Just above the knee, a stiff metal band presses on the front of the thigh with up to 300 N, many times an hour. Design the cushion between them.

Angles go round the thigh from its outer side (0°) over the front (90°). The band is 48 mm wide, with an inner radius of 68 mm from 49° to 130°. Beyond that it runs on straight, 27 mm towards the outer side and 14 mm towards the inner side. Its edges and ends must not reach the leg. The thigh there is about 125 mm across. One pad serves either leg, worn over sports clothes and wiped clean between wearers. 400 a year.

The band's edges are what would hurt, so the pad is wider and longer than the band. At 76 mm it stands out 14 mm on each side of the 48 mm band. It runs from 8° to 170°, well past both straight ends.

Foam 6 mm thick takes the 68 mm band down to a 62 mm radius, which fits a 125 mm thigh. Spread evenly over 76 × 122 mm, measured straight across the curve, 300 N would be 32 kPa. But foam carries little where no metal backs it. If the band's curve takes it all, on 48 × 80 mm, the middle sees 78 kPa, so comfort has to be tried on wearers.

Bare knit would soak up sweat, and a bonded pad can't go in the wash. So I use closed-cell foam faced with polyurethane-coated knit, which wipes clean. It is die-cut as a plain rectangle and laid round a warm form, so that it holds its curve where no metal backs it. It is bonded to the band. With no holes and no handed shape, the same pad fits both legs.

The model, in CadQuery:

```python
"""Band pad. X runs along the thigh from the band's middle, Y forward and Z outward; the centre of the band's curve is at y = 17, z = -75."""

import math
import cadquery as cq

PAD_W, PAD_T = 76, 6
BAND_CENTRE = (17, -75)
BAND_R = 68
BAND_PAD_ARC = (8, 170)


def round_limb(centre, radius, degrees):
    """The point (y, z) at that angle round a limb."""
    return (centre[0] + radius * math.sin(math.radians(degrees)), centre[1] + radius * math.cos(math.radians(degrees)))


# The middle line: a short straight at each end, tangent to the arc between them
mid_r = BAND_R - PAD_T / 2
end_r = mid_r + 0.3
lead = math.degrees(math.acos(mid_r / end_r))
first, last = BAND_PAD_ARC[0] + lead, BAND_PAD_ARC[1] - lead
middle = (first + last) / 2
start = round_limb(BAND_CENTRE, end_r, BAND_PAD_ARC[0])
end = round_limb(BAND_CENTRE, end_r, BAND_PAD_ARC[1])
inner_r = BAND_R - PAD_T

result = (
    cq.Workplane("YZ")
    .moveTo(*round_limb(start, PAD_T / 2, first))
    .lineTo(*round_limb(BAND_CENTRE, BAND_R, first))
    .threePointArc(round_limb(BAND_CENTRE, BAND_R, middle), round_limb(BAND_CENTRE, BAND_R, last))
    .lineTo(*round_limb(end, PAD_T / 2, last))
    .lineTo(*round_limb(end, -PAD_T / 2, last))
    .lineTo(*round_limb(BAND_CENTRE, inner_r, last))
    .threePointArc(round_limb(BAND_CENTRE, inner_r, middle), round_limb(BAND_CENTRE, inner_r, first))
    .lineTo(*round_limb(start, -PAD_T / 2, first))
    .close()
    .extrude(PAD_W / 2, both=True)
)
```
